- Connects the back beam of a press lid to its hinge pin. The lid swings 90° at every cycle.
- Datum: the hinge axis. The beam's front face is 450 mm away, and the beam's end is 120 mm below the axis with the lid open.
- Hinge fork: 62 mm clear. It must also hold two bush collars of 2.5 mm and two shim rings of 3 mm.
- Bushes: two, flanged, 70 mm outside and 22 mm long, one from each side.
- Below the fork, the post's top is 180 mm from the axis.
- Load: 123 kN pulling straight from beam to pin, 150,000 times.
- 24 a year, in dusty air.

Collars and shims take 11 mm of the 62 mm fork, so I make the arm 50 mm thick, which leaves 1 mm for fitting. Arm and eye are one piece, flame cut from S355 plate, so the pull crosses no weld between the pin and the root.

The eye has a radius of 55 mm round a 70 mm bore. That leaves 2 × 20 × 50 = 2,000 mm², or 62 MPa. From there the lower edge slopes down to the beam's end, which makes the root 175 mm deep. The pull is 32.5 mm off the root's middle, so the root sees 14 MPa of tension and 16 MPa of bending.

With so many load cycles the root weld must have no gap inside. Both sides are bevelled by 20 mm, which leaves a 10 mm nose, so the weld can go right through. Two 6.6 mm holes on the centre line hold the plate for machining.

CAD program (CadQuery, mm):

```python
"""Hinge arm. The root is bevelled for the weld."""

import cadquery as cq

LEAD = 1  # lead-in of bores, pins and bushes
TOOLING_D = 6.6  # holes by which a large plate is screwed to the milling table
ROOT_FACE = 10  # between the two bevels of a plate that is back-gouged and welded through
HINGE_D = 60
HINGE_BUSH = dict(bore=HINGE_D, outside=70, length=22, flange=86, collar=2.5)
UPPER_BACK = 350
UPPER_WEB = 100
BACK_BEAM_START = -120
ARM_T = 50
HINGE_EYE_R = 55
HINGE_EYE_NECK = 75
BACK_A = UPPER_BACK + UPPER_WEB
ARM_BEVEL = (ARM_T - ROOT_FACE) / 2  # filled by the weld
HINGE_ARM_TOOLING = [(a, 0) for a in (170, 400)]


def bored(body, d):
    body = body.faces(">Z").workplane(origin=(0, 0, 0)).hole(d)
    rims = body.edges("%CIRCLE").filter(lambda e: abs(e.radius() - d / 2) < 1e-4)
    return rims.chamfer(LEAD)


def bevelled_root(body, bevel):
    """Both sides of a plate's end towards +x."""
    return body.edges("|Y and >X").chamfer(bevel)


def hinge_arm_blank():
    """Arm and eye are one plate."""
    r = HINGE_EYE_R
    return (
        cq.Workplane("XY")
        .moveTo(0, -r)
        .lineTo(HINGE_EYE_NECK, -r)
        .lineTo(BACK_A, BACK_BEAM_START)
        .lineTo(BACK_A, r)
        .lineTo(0, r)
        .threePointArc((-r, 0), (0, -r))
        .close()
        .extrude(ARM_T)
    )


arm = hinge_arm_blank()
arm = bevelled_root(arm, ARM_BEVEL)
arm = bored(arm, HINGE_BUSH["outside"])
arm = arm.faces(">Z").workplane(origin=(0, 0, 0)).pushPoints(HINGE_ARM_TOOLING).hole(TOOLING_D)

result = arm
```
